Everything in a carton gripper hangs from one plate, which you are to design. Origin: the tool axis, in the plate's upper face; x points backwards.

Above: a Ø160 adapter with M8 threads at (±56, ±36) and 6 mm dowels at (±68, 0), and a valve block of 90 × 80 mm centred on (41, 124), with M5 screws at x = 9 and 81, y = 90 and 158. A cable clamp stands at (−68, 88), with M6 screws at (−78.1, 102.9) and (−57.9, 73.1).

Below: two guide rails at y = ±70, from x = −78 to 147, with M4 screws every 60 mm from −70. Between them is an air cylinder, 50 wide, from −78 to 126, with M5 screws at x = −55 and 103, y = ±19. Two shock-absorber blocks sit at (115, ±39), held from above by M5 screws at y = ±31.5 and ±46.5, and 19 mm side bars at y = ±154.5, from −79 to 25.5, with M6 screws from below at x = −52 and −8.

A moving post at y = −164 to −100 starts at x = 36 and rises into the plate's level; its twin at +y stays below. Gripper and carton weigh 33 kg. It comes off for service as one piece. We make 400 a year.

This is a flat part with many holes, so it is laser-cut from 9.53 mm 6061 plate, then drilled and tapped in a jig and anodised. The fork will bind if the two rails are not parallel, and the jig alone cannot make them so: an M4 screw has 0.5 mm of play in a rail's 4.5 mm hole. At assembly one rail is screwed down first, and the other is set parallel to it with a dial gauge before its screws are tightened. The thickness gives M4, M5 and M6 screws at least 1.5 diameters of thread, with no nuts on top.

The outline follows what hangs on it. The plate is 328 mm wide over the side bars, and a tongue 164 mm wide runs back to x = 147 over the rails. The +y wing reaches x = 90 to carry the valves. The −y wing stops at 25.5, which leaves the rising post 10.5 mm.

Four M8 screws hold it to the adapter. The two dowel holes are 6.1 mm, so that any gripper fits any adapter in spite of scatter in the dowels' distance. A Ø80 hole in the middle and a window of 58 × 44 mm under the valves save 0.2 kg.

The model, in build123d:

```python
"""Head plate. The origin lies on the tool axis, 16 mm above the plate's upper face; z points up."""

import math
from typing import NamedTuple
from build123d import *

X, Y, Z = Vector(1, 0, 0), Vector(0, 1, 0), Vector(0, 0, 1)
CUT = Mode.SUBTRACT
PITCH = {3: 0.5, 4: 0.7, 5: 0.8, 6: 1, 8: 1.25, 10: 1.5, 12: 1.75, 16: 2, 20: 2.5}
CLEARANCE = {3: 3.4, 4: 4.5, 5: 5.5, 6: 6.6, 8: 9, 10: 11, 12: 13.5, 16: 18}
COUNTERBORE = {4: 8, 5: 10, 6: 11, 8: 15, 10: 18, 12: 20, 16: 25}
COUNTERSINK = {6: 13.44, 10: 22.4}  # ISO 10642


def polar(radius, degrees, about=(0, 0)):
    return about[0] + radius * math.cos(math.radians(degrees)), about[1] + radius * math.sin(math.radians(degrees))


def grid(us, vs):
    return [(u, v) for u in us for v in vs]


def facing(way, x=0, y=0, z=0, turn=0):
    """The plane through x, y, z that looks that way, turned about its normal."""
    first = Y if way.X else X
    return Plane((x, y, z), first.rotate(Axis((0, 0, 0), way), turn), way)


class Bore(NamedTuple):
    """A hole from its mouth: "drill" (through), "flat" (flat-bottomed), "tap" or "ream"."""
    kind: str
    at: Vector
    along: Vector
    d: float
    depth: float
    countersink: float = 0
    fine: float = 0  # the pitch, if not coarse

    @property
    def core(self):
        """Diameter and depth of the drill that goes first."""
        if self.kind == "tap":
            pitch = self.fine or PITCH[self.d]
            return round(self.d - pitch, 1), self.depth + 2 * pitch
        return round(self.d - 0.14, 1) if self.kind == "ream" else self.d, self.depth


def bores(kind, face, points, d, depth, countersink=0):
    return [Bore(kind, face.from_local_coords(p), -face.z_dir, d, depth, countersink) for p in points]


class Bolts(NamedTuple):
    """Socket screws and dowels across a joint face that looks toward the heads."""
    face: Plane
    points: list
    d: int
    length: int
    grip: float
    sink: float = 0  # counterbore or spot face above the head's seat
    dowels: tuple = ()
    pin: int = 6  # dowel diameter; it is two diameters long
    through: float = 0  # thickness of a wall that is tapped right through
    flush: bool = False  # countersunk heads
    reamed: tuple = (0.02, -0.02)  # the dowels' holes over their size, on the heads' side and on the threads' side

    def on(self, plane):
        return self._replace(face=Plane(plane.location * self.face.location))

    def clear(self):
        top, under = self.face.offset(self.grip + self.sink), self.face.offset(self.grip)
        sunk = bores("flat", top, self.points, COUNTERBORE[self.d], self.sink) if self.sink else []
        pins = [Bore("ream", self.face.from_local_coords(p), self.face.z_dir, self.pin + self.reamed[0], self.pin + 1) for p in self.dowels]
        return sunk + bores("drill", under, self.points, CLEARANCE[self.d], self.grip, COUNTERSINK[self.d] if self.flush else 0) + pins

    def tapped(self):
        depth = (self.through or self.length - self.grip) + 2 * PITCH[self.d]
        return bores("tap", self.face, self.points, self.d, depth) + bores("ream", self.face, self.dowels, self.pin + self.reamed[1], self.pin + 1)

    def seats(self):
        return [self.face.location * Pos(*p, self.grip) for p in self.points]

    def pins(self):
        return [self.face.location * Pos(*p, -self.pin) for p in self.dowels]


def rectangle(u0, u1, v0, v1, radius=0):
    return [(u0, v0, radius), (u1, v0, radius), (u1, v1, radius), (u0, v1, radius)]


ELBOW_RISE = 210
SHELF = facing(Z, z=36.7)
BOX_BACK = 115
PLATE_T = 15.88
PLATE_BACK = BOX_BACK - PLATE_T
SPACER_T, HEAD_T = 16, 9.53
HEAD_Z = -SPACER_T - HEAD_T
HAND_HALF, HEAD_LEFT, HEAD_RIGHT = 164, -85, 25.5
HEAD_BOLTS = Bolts(facing(-Z, z=-SPACER_T), grid((-56, 56), (-36, 36)), 8, 25, HEAD_T, 0, ((-68, 0), (68, 0)), through=SPACER_T)
HEAD_DOWEL_HOLE = 6.1  # room for the scatter of the two dowels' distance
CHEEK_T = 19.05
CHEEK_H = 50.8
CHEEK_Y = HAND_HALF - CHEEK_T / 2
DECK_Z = HEAD_Z - CHEEK_H - HEAD_T
DECK_BOLTS = Bolts(facing(-Z, z=HEAD_Z), grid((-52, -8), (-CHEEK_Y, CHEEK_Y)), 6, 70, CHEEK_H + HEAD_T, through=HEAD_T)
FORK_SPARE = 2.5
GUIDE_X = (-78, 147)
GUIDE_Y = 70
GUIDES = [facing(-Z, 0, side * GUIDE_Y, HEAD_Z) for side in (-1, 1)]
GUIDE_BOLTS = Bolts(Plane.XY, grid(range(-70, 111, 60), (0,)), 4, 16, 9.7, 5.3, through=HEAD_T)
HEAD_OUTLINE = [(GUIDE_X[1], GUIDE_Y + 12, 6), (90, GUIDE_Y + 12, 10), (90, HAND_HALF, 4), (HEAD_LEFT, HAND_HALF), (HEAD_LEFT, -HAND_HALF), (HEAD_RIGHT, -HAND_HALF),
                (HEAD_RIGHT, -GUIDE_Y - 12, 10), (GUIDE_X[1], -GUIDE_Y - 12, 6)]
HEAD_WINDOWS = 80, rectangle(14, 72, 100, 144, 10)  # under the adapter and the valves
FORK_BODY = (50, 40, 204)
ROD_END = 210 + FORK_SPARE
FORK_Z = HEAD_Z - FORK_BODY[1] / 2
FORK_CYLINDER = facing(X, GUIDE_X[0], 0, FORK_Z)
FORK_BOLTS = Bolts(facing(-Y, y=FORK_BODY[1] / 2), grid((-19, 19), (23, 181)), 5, 45, 36, FORK_BODY[1] - 36, through=HEAD_T)
LUG_X = GUIDE_X[0] + ROD_END
ABSORBER_LENGTH = 39
ABSORBER_Y = 39
HOLDER_X = LUG_X - ABSORBER_LENGTH / 2
HOLDERS = [facing(Z, HOLDER_X, side * ABSORBER_Y, HEAD_Z) for side in (-1, 1)]
HOLDER_BOLTS = Bolts(Plane.XY, [(0, -7.5), (0, 7.5)], 5, 20, HEAD_T)
VALVES, VALVES_AT = (90, 80, 36), facing(Z, 41, HAND_HALF - 40, -SPACER_T)  # the manifold, beside the adapter
VALVE_BOLTS = Bolts(Plane.XY, grid((-32, 40), (-34, 34)), 5, 45, VALVES[2], through=HEAD_T)
CLAMP_BLOCK = 22, 50, 36
CLAMP_BOLTS = Bolts(Plane.XY, [(0, -18), (0, 18)], 6, 45, CLAMP_BLOCK[2])
SHELF_CLAMP_X, TURRET_PAD_Z, ARM_PAD_Y, ARM_PAD_Z, FORE_CLAMP_X, FORE_CLAMP_Y = -130, 342, -124, (330, 560), 520, -64
CLAMPS = {
    "Shelf": [("base", facing(Z, SHELF_CLAMP_X, y, SHELF.origin.Z)) for y in (52, 0)],
    "Arm": [("turret", facing(Z, -36, 182, TURRET_PAD_Z, turn=90)), ("turret", facing(Z, -40, -168, TURRET_PAD_Z, turn=-90)),
            *[("lower arm", facing(-Y, -26, ARM_PAD_Y, z, turn=90)) for z in ARM_PAD_Z], ("elbow", facing(-X, PLATE_BACK, -100, 218))],
    "Supply": [("base", facing(Z, SHELF_CLAMP_X, -52, SHELF.origin.Z))],
    "Tool": [("turret", facing(Z, 12, -168, TURRET_PAD_Z, turn=-90)),
             *[("lower arm", facing(-Y, 26, ARM_PAD_Y, z, turn=90)) for z in ARM_PAD_Z], ("elbow", facing(-Y, 170, -114, ELBOW_RISE)),
             ("forearm", facing(-Y, FORE_CLAMP_X, FORE_CLAMP_Y)), ("hand", facing(Z, -68, 88, -SPACER_T, turn=34))],
    "Elbow": [("elbow", facing(-X, PLATE_BACK, 170, 128))], "Hose": [("hand", facing(-Z, -6, 132, DECK_Z, turn=90))]}


def clamp_holes(link, kinds=CLAMPS, through=0):
    return [hole for kind in kinds for on, face in CLAMPS[kind] if on == link for hole in CLAMP_BOLTS._replace(through=through).on(face).tapped()]


HEAD_HOLES = HEAD_BOLTS._replace(dowels=()).clear() + bores("drill", HEAD_BOLTS.face.offset(HEAD_T), HEAD_BOLTS.dowels, HEAD_DOWEL_HOLE, HEAD_T)
HEAD_HOLES += [hole for bolts in (DECK_BOLTS, VALVE_BOLTS.on(VALVES_AT), FORK_BOLTS.on(FORK_CYLINDER), *map(GUIDE_BOLTS.on, GUIDES)) for hole in bolts.tapped()]
HEAD_HOLES += clamp_holes("hand", ["Tool"], HEAD_T) + [hole for holder in HOLDERS for hole in HOLDER_BOLTS.on(holder).clear()]


def sketch(shape):
    """A face on XY from a diameter, from corners (u, v) or (u, v, radius), or from a tuple of circles (u, v, radius) and their tangents.

    A circle with a negative radius lies outside the face.
    """
    with BuildSketch(mode=Mode.PRIVATE) as drawn:
        if isinstance(shape, (int, float)):
            Circle(shape / 2)
        elif isinstance(shape, tuple):
            pairs = list(zip(shape, shape[1:] + shape[:1]))
            sides = [math.degrees(math.atan2(b[1] - a[1], b[0] - a[0]) - math.acos((a[2] - b[2]) / math.dist(a[:2], b[:2]))) for a, b in pairs]
            with BuildLine():
                for (a, b), come, go in zip(pairs, sides[-1:] + sides, sides):
                    wrap = (go - come) % math.copysign(360, a[2])
                    ThreePointArc(*[polar(a[2], come + wrap * t, a) for t in (0, 0.5, 1)])
                    Line(polar(a[2], go, a), polar(b[2], go, b))
            make_face()
        else:
            add(Face(Wire.make_polygon([p[:2] for p in shape])))
            for u, v, radius in (p for p in shape if p[2:] and p[2]):
                fillet(drawn.vertices().sort_by_distance((u, v, 0))[0], radius)
    return drawn.face()


def slab(shape, plane, height, mode=Mode.ADD, at=((0, 0),)):
    face = sketch(shape)
    extrude([plane.location * Pos(*p) * face for p in at], height, dir=plane.z_dir, mode=mode)


def drill(holes):
    """Threads have their drilled hole below them."""
    cutters = {}
    for hole in holes:
        mouth = Plane(hole.at - hole.along * 0.5, z_dir=hole.along)
        for d, depth in [(hole.d, hole.depth)] + [hole.core] * (hole.kind == "tap"):
            cutters.setdefault((d, round(hole.along.Z)), []).append(Solid.make_cylinder(d / 2, depth + 0.5, mouth))
        if hole.countersink:
            cutters.setdefault("countersinks", []).append(Solid.make_cone(hole.countersink / 2 + 0.5, 1, hole.countersink / 2 - 0.5, mouth))
    for same_size in cutters.values():
        add(same_size, mode=CUT, clean=False)


with BuildPart() as plate:
    slab(HEAD_OUTLINE, facing(Z, z=HEAD_Z), HEAD_T)
    for window in HEAD_WINDOWS:
        slab(window, facing(Z, z=HEAD_Z), HEAD_T, CUT)
    drill(HEAD_HOLES)

result = plate.part
```
